Please design the plate that ties a small quadcopter together from below. Datum is its centre, with x toward the two landing legs.

- Four arm hinges lie on the diagonals. Each takes M2.5 screws at radius 49 and 71 mm, in pairs 19.5 mm apart. Motor leads pass through the plate at radius 60, plugs included.
- Leg sockets bolt on underneath at x = ±41.5, each with four M2.5 screws on 28 (x) by 30 mm and a 21 mm opening. They are moulded, so their threads wander a little.
- Four M3 posts on a 55 mm square carry the battery tray.
- The flight controller needs M3 on a 30.5 mm square.

Owners also want to strap things down. A hinge pulls with 50 N in the plate's plane; a leg brings in 2.1 N m sideways and up to 3.4 N m fore and aft. It must be light, cheap and safe under bare boards. We need 3,000 a year.

The plate must join hinges, legs and boards, weigh little and not conduct. I take 1.5 mm phenolic laminate, drilled and routed, so every opening is just more cutter path.

The outline is 122 mm square with 16 mm corners cut off. That puts the cut edge 75 mm from the centre, 4 mm beyond the outer hinge screws. Hinge holes are 2.7 mm; those for the moulded leg sockets are 2.9 mm, to take up their scatter. Lead holes are 12.5 mm.

Strap slots, 3 mm wide, fill only the front and rear, since the legs need the sides. Four 11.5 mm windows lighten the middle. Their outer corners have a 7 mm radius: a sharp corner would break into the controller's holes, while this leaves about 2.4 mm. Slots and windows leave 75 mm of net width near the middle, which is where a hard landing should be tested.

The model, in CadQuery:

```python
"""Lower plate."""

import cadquery as cq

SHEET = 1.5
CLEAR = {2.5: 2.7, 3: 3.2}  # screw holes, fine series
ROOMY = {2: 2.4, 2.5: 2.9}  # medium series, where holes must meet those of a moulding
PLATE_W, PLATE_CHAMFER, PLATE_CORNER_R = 122, 16, 3
SLOT_W, SLOT_FIRST, SLOT_PITCH, SLOT_LENGTHS = 3, 28.5, 9, (29, 33, 40, 47)
WIRE_HOLE_D, WIRE_HOLE_R = 12.5, 60
WINDOW_CORNER_R = 1.5
LOWER_HUB_D, LOWER_WEB, LOWER_WINDOW, LOWER_WINDOW_R = 6, 6, 11.5, 7
STACK_PITCH = 30.5  # standard flight controller stack, M3
LEG_HOLE_D = 21
POST_PITCH = 55
FORK_R = 46  # from the frame's centre
FORK_SCREW_X, FORK_SCREW_PITCH = (3, 25), 19.5
LEG_X = 41.5
LEG_SCREW_PITCH = (28, 30)


quadrant = (
    cq.Workplane("XY", origin=(LOWER_WEB / 2, LOWER_WEB / 2, 0))
    .rect(LOWER_WINDOW, LOWER_WINDOW, centered=False)
    .extrude(SHEET)
    .edges("|Z and (<X or <Y)")
    .fillet(WINDOW_CORNER_R)
    .edges("|Z and >X and >Y")
    .fillet(LOWER_WINDOW_R)
)

plate = (
    cq.Workplane("XY")
    .rect(PLATE_W, PLATE_W)
    .extrude(SHEET)
    .edges("|Z")
    .chamfer(PLATE_CHAMFER)
    .edges("|Z")
    .fillet(PLATE_CORNER_R)
    .faces(">Z")
    .workplane(origin=(0, 0, 0))
    .hole(LOWER_HUB_D)
)
for i in range(4):
    plate = plate.cut(quadrant.rotate((0, 0, 0), (0, 0, 1), 90 * i))

for row, length in enumerate(SLOT_LENGTHS):
    y = SLOT_FIRST + row * SLOT_PITCH
    plate = (
        plate.faces(">Z")
        .workplane(origin=(0, 0, 0))
        .pushPoints([(0, y), (0, -y)])
        .slot2D(length, SLOT_W)
        .cutThruAll()
    )

# holes for motor leads and hinges, on the diagonals
for x in FORK_SCREW_X:
    plate = (
        plate.faces(">Z")
        .workplane(origin=(0, 0, 0))
        .transformed(rotate=(0, 0, 45))
        .rarray(2 * (FORK_R + x), FORK_SCREW_PITCH, 2, 2)
        .hole(CLEAR[2.5])
        .rarray(FORK_SCREW_PITCH, 2 * (FORK_R + x), 2, 2)
        .hole(CLEAR[2.5])
    )
plate = (
    plate.faces(">Z")
    .workplane(origin=(0, 0, 0))
    .polarArray(WIRE_HOLE_R, 45, 360, 4)
    .hole(WIRE_HOLE_D)
)

# posts and flight controller stack
plate = (
    plate.faces(">Z")
    .workplane(origin=(0, 0, 0))
    .rarray(POST_PITCH, POST_PITCH, 2, 2)
    .hole(CLEAR[3])
    .rarray(STACK_PITCH, STACK_PITCH, 2, 2)
    .hole(CLEAR[3])
)

# legs
for x in (-LEG_X, LEG_X):
    plate = (
        plate.faces(">Z")
        .workplane(origin=(x, 0, 0))
        .hole(LEG_HOLE_D)
        .rarray(*LEG_SCREW_PITCH, 2, 2)
        .hole(ROOMY[2.5])
    )

result = plate
```
